- Closes the front of a tool spindle's housing and holds its shaft seal. Datum: the housing's front face; plus is outward.
- Housing: face 75 x 69; bore 47, with an O-ring of 1.5 mm cord in a recess 51 across; four M4 threads on a 63 circle, at 45 degrees.
- Seal: 30 x 40 x 5.
- Spindle: 30 diameter up to +4.5, 50 from there to +8.5, then a 54 flange. The cover goes on from the rear, before the bearing.
- Bearing's inner ring ends at -3 and is 36.5 across there. At overhaul the cover must push it off its press fit without touching the cage.
- No cutting load. Coolant and chips strike from the front at up to 6,000 rpm.
- Quantity: 1,000 a year.

The seal must run true to the spindle, so spigot and seal seat are turned concentric, in C45, then blackened. Only the flats, screw holes and drain are milled.

The spigot is 46.97 in diameter and 2.5 long, and stays 0.5 mm clear of the bearing in use. Its inner wall, 1.5 mm thick with a 31 mm bore, backs the seal and, at overhaul, meets the bearing's ring and pushes it off.

In front of the seal, a 50.6 mm bore surrounds the 50 mm neck. The 0.3 mm gap, 2.5 mm long, stops chips. What still gets in leaves by a slot 3 mm wide on one side.

The plate is 7 mm thick. Screw heads sink 4 mm and keep 3 mm of steel below. Two flats 65 mm apart keep the 73 mm disc inside the housing's 69 mm height; two more stand 70 apart.

The part in OpenSCAD (millimetres):

```openscad
// Front cover.

$fn = 192;
eps = 0.01;

SLIDE = 0.03;
B32005 = [25, 47, 15, 15, 11.5];
FRONT_SEAL = [30, 40, 5];
LEAD_IN = 0.5;
NECK_D = 50;
COVER_D = 73;
COVER_W = 70;
COVER_H = 65;
COVER_T = 7;
COVER_SPIGOT = 2.5;
SEAL_FLOOR = -1;
COVER_BORE = 31;  // the wall behind the seal pushes the cone off at an overhaul
SHROUD = SEAL_FLOOR + FRONT_SEAL[2];  // gap seal over the spindle's neck, drained below
SHROUD_D = NECK_D + 0.6;
DRAIN_W = 3;
FRONT_SCREWS = [31.5, 4, 45];  // radius, count, start angle
FRONT_HOLE = 4.5;
FRONT_RECESS = 7.5;
FRONT_RECESS_DEPTH = 4;

SPIGOT_D = B32005[1] - SLIDE;
EDGE = 0.3;
FRONT_EDGE = 0.5;

// Half section as [radius, z]: up the outside, then down the inside
COVER_OUT = [
    [SPIGOT_D / 2 - EDGE, -COVER_SPIGOT],
    [SPIGOT_D / 2, -COVER_SPIGOT + EDGE],
    [SPIGOT_D / 2, 0],
    [COVER_D / 2 - EDGE, 0],
    [COVER_D / 2, EDGE],
    [COVER_D / 2, COVER_T - FRONT_EDGE],
    [COVER_D / 2 - FRONT_EDGE, COVER_T]
];
COVER_IN = [
    [SHROUD_D / 2, COVER_T],
    [SHROUD_D / 2, SHROUD],
    [FRONT_SEAL[1] / 2 + LEAD_IN, SHROUD],
    [FRONT_SEAL[1] / 2, SHROUD - LEAD_IN],
    [FRONT_SEAL[1] / 2, SEAL_FLOOR],
    [COVER_BORE / 2, SEAL_FLOOR],
    [COVER_BORE / 2, -COVER_SPIGOT]
];


module body() {
    intersection() {
        rotate_extrude()
            polygon(concat(COVER_OUT, COVER_IN));
        cube([COVER_H, COVER_W, COVER_D], center = true);
    }
}


module screw_hole() {
    translate([0, 0, -eps])
        cylinder(d = FRONT_HOLE, h = COVER_T + 2 * eps);
    translate([0, 0, COVER_T - FRONT_RECESS_DEPTH])
        cylinder(d = FRONT_RECESS, h = FRONT_RECESS_DEPTH + eps);
}


module cover() {
    difference() {
        body();
        for (i = [0 : FRONT_SCREWS[1] - 1])
            rotate([0, 0, FRONT_SCREWS[2] + i * 360 / FRONT_SCREWS[1]])
                translate([FRONT_SCREWS[0], 0, 0])
                    screw_hole();
        // drain
        translate([-COVER_H, -DRAIN_W / 2, SHROUD])
            cube([COVER_H, DRAIN_W, COVER_T]);
    }
}


cover();
```
